- Design one section of a multistage coolant pump's pressure wall, with a floor that leads liquid up to the next impeller. Each pump stacks three: 24,000 a year.
- Datum z = 0 is the rim it stands on: 109 mm bore, at least 111 mm outside. It must centre itself there.
- At z = 27 the next section stands on it, or the pump head with a 108.8 mm spigot and an O-ring 109.8 mm across before it is squeezed.
- In the lower two, a 95 mm impeller turns inside. Its 39 mm eye reaches down into the floor to z = −4.5.
- On the floor of these two lie a 48 mm floating ring and its 100 mm cover.
- Six return vanes join the underside at z = −5, from radius 22 to 49 mm, with a plate below them.
- Loads: 4.3 bar inside, 5.4 kN of axial clamping.
- Emulsion or light oil, 60 °C. Slight weeping between sections is allowed.

At 24,000 a year, a round cup that stacks on itself suits drawing from sheet. I use 1 mm 304, which bears the coolant. The hoop stress is 0.43 x 54.5 / 1 = 23 MPa. The vanes and plate underneath stiffen the flat floor.

The foot is 108.8 mm across and nests 5 mm into the section below, with 0.1 mm of clearance all round, so the stack centres itself. Above the foot, a coined step widens to 111 mm and stands on the lower rim. That joint carries the clamping load metal to metal and sets the 27 mm pitch.

The bore opens to 109.8 mm at its mouth, over 1.2 mm of length, so the O-ring enters without being cut. This leaves a lip 0.6 mm wide, and 5,400 N / 208 mm² puts 26 MPa on it.

The floor hole is 41 mm, 1 mm clear of the eye all round. It is pierced after drawing, so the draw can't stretch it. The floor's corners are rounded, 2 mm inside and 3 mm outside, for the draw.

CAD program (FreeCAD, mm):

```python
"""Chamber."""

import math
import FreeCAD as App
import Part
from FreeCAD import Vector

RUBBER_LEAD = (0.4, 1.2)
STACK_D = 111
STAGE = 27
SHEET = 1
NEST = 5
EYE_HOLE = 41
STACK_BORE = STACK_D - 2 * SHEET
NEST_D = STACK_BORE - 0.2


def section(*corners):
    """Half section of a round piece; a corner is (r, z) or (r, z, fillet)."""
    points = [Vector(c[0], 0, c[1]) for c in corners]
    bends = []
    for i, corner in enumerate(corners):
        p = points[i]
        if len(corner) == 2:
            bends.append((p,))
            continue
        radius = corner[2]
        a = (points[i - 1] - p).normalize()
        b = (points[(i + 1) % len(points)] - p).normalize()
        half = a.getAngle(b) / 2
        reach = radius / math.tan(half)
        middle = p + (a + b).normalize() * (radius / math.sin(half) - radius)
        bends.append((p + a * reach, middle, p + b * reach))
    edges = []
    for i, bend in enumerate(bends):
        edges.append(Part.LineSegment(bends[i - 1][-1], bend[0]).toShape())
        if len(bend) == 3:
            edges.append(Part.Arc(*bend).toShape())
    return Part.Face(Part.Wire(edges))


def chamber_cup(t):
    """The coined step at its foot stands on the rim of the chamber below."""
    eye, foot, bore, floor = EYE_HOLE / 2, NEST_D / 2, STACK_BORE / 2, SHEET - NEST
    profile = section((eye, floor - t), (foot, floor - t, 2 + t), (foot, 0), (bore + t, 0), (bore + t, STAGE),
                      (bore + RUBBER_LEAD[0], STAGE), (bore, STAGE - RUBBER_LEAD[1]),
                      (bore, t), (foot - t, t, t), (foot - t, floor, 2), (eye, floor))
    return profile.revolve(Vector(0, 0, 0), Vector(0, 0, 1), 360)


result = chamber_cup(SHEET)
Part.show(result)
```
